Needed: 40 corner posts a year, four for each open guard frame on an assembly station's table.

- Datum: the tabletop, on which the post stands. The frame's top is 650 mm above it.
- Along the station's width, a 25 mm square tube runs from post to post with its top at 650 mm. Its ends are cut at 45°, long side up.
- From front to rear, 25 mm square tubes butt against the post at heights of 0 to 25 mm and 625 to 650 mm. At the rear, another joins the posts at 0 to 25 mm.
- Each front post also carries one bar of a light curtain, about 0.65 kg, on two welded lugs.
- No working force reaches the frame, only its own weight and handling.
- No tube end may stay open where dust can fall in.
- Indoor use.

Nothing here is heavily loaded, so the neighbours decide the section: 25 x 25 x 2 mm square tube in S235, which meets the other members face to face and welds to them.

The post is sawn square at the foot and at 45° at the top. It is 650 mm long on its outer side and 625 mm on its inner side. The mitre meets the cross tube's own 45° cut, so the two close each other's ends and no cap is needed. It also leaves a square corner, against which the upper front-to-rear tube can butt.

The foot stays open, because it stands on the tabletop. That opening lets air out during welding, so the post needs no vent hole. All four posts are the same piece, turned to suit their corner. They are powder coated with the finished frame.

The part in OpenSCAD (millimetres):

```openscad
// Guard post. Mitred at the top, long on its -x side.

$fn = 96;

WALL = 2;
GUARD_H = 650;
GUARD_TUBE = 25;
GUARD_R = 2.5;
eps = 1;

module rounded_square(size, r) {
    offset(r = r) square(size - 2 * r, center = true);
}

module tube_section(size, r) {
    difference() {
        rounded_square(size, r);
        rounded_square(size - 2 * WALL, r - WALL);
    }
}

// Everything above the 45 degree mitre, which falls towards +x
module mitre(size, h) {
    reach = size / 2 + 2 * eps;
    rotate([90, 0, 0])
        linear_extrude(size + 2 * eps, center = true)
            polygon([
                [-reach, h + 2 * eps],
                [reach, h - size - 2 * eps],
                [reach, h + 2 * eps]
            ]);
}

difference() {
    linear_extrude(GUARD_H + eps) tube_section(GUARD_TUBE, GUARD_R);
    mitre(GUARD_TUBE, GUARD_H);
}
```
